A bicycle's fork has two legs that run up past the head tube, with a handlebar half in the top of each. This part ties the legs to the steerer at the top.

From the steerer's axis, the leg axes lie 40 mm ahead and 58 mm to each side, all parallel. Steerer and legs are 25.4 mm in diameter. The legs and steerer are already welded together at the bottom, so the part has to drop over all three. A headset locknut holds it down on the race below it.

Above, a handlebar clamp sits round each leg, held by an M6 screw 53 mm ahead of the steerer's axis and 35.5 mm to the side. Below, a light trim spring of 38 mm diameter presses up round each leg.

Pulling the grips pushes each leg against the part fore and aft with about 780 N. Outdoor use; 20,000 a year.

All the interfaces lie on one level, so a flat plate does the job. I use 8 mm S355, which gives the M6 screws 8 mm of thread without nuts underneath.

The outline wraps the three holes with a radius of 24 mm. That leaves 11 mm of metal round each hole and covers the 38 mm springs with 5 mm to spare. The three holes are 25.8 mm, 0.2 mm clear all round, because the plate must slide over three tubes whose spacing varies a little after welding.

In its own plane the plate is very stiff. The legs bend it with 780 N x 58 mm = 45 N m. Counting only the 51 mm of plate ahead of the steerer hole, that is 13 MPa.

The plate is pierced for the three tubes and blanked, then drilled 5 mm and tapped for its two screws, as a 5 mm punch would soon break in 8 mm S355. It is powder-coated by itself, since nothing is welded to it, and the threads and the three tube holes are masked. A coat of 0.08 mm in those holes would leave only 0.12 mm of the 0.2 mm clearance. The tube holes are greased thinly at assembly against rust. The legs are then wiped clean above the plate, as the handlebar clamps must grip them dry, and the threads are kept free of grease for the screws' thread-locking compound.

The model, in OpenSCAD:

```openscad
// Upper crown.

$fn = 96;

LEFT = -1;
RIGHT = 1;
SIDES = [LEFT, RIGHT];

function polar(radius, angle) = [radius * cos(angle), radius * sin(angle)];

RAKE = 40;
CROWN_T = 8;
CROWN_R = 24;
UPPER_BORE = 25.8;
LEG_Y = 58;
LEG_D = 25.4;
HOLD_DOWN = polar(26, 120);
HOLD_DOWNS = [for (s = SIDES) [HOLD_DOWN[0] - RAKE, s * (LEG_Y - HOLD_DOWN[1])]];

module make_crown(steerer_hole, screws) {
    legs = [for (s = SIDES) [-RAKE, s * LEG_Y]];

    linear_extrude(CROWN_T)
        difference() {
            offset(r = CROWN_R)
                polygon([[0, 0], legs[1], legs[0]]);

            circle(d = steerer_hole);

            for (p = legs)
                translate(p)
                    circle(d = LEG_D + 0.4);

            for (p = screws)
                translate(p)
                    circle(d = 6);
        }
}

make_crown(UPPER_BORE, HOLD_DOWNS);
```
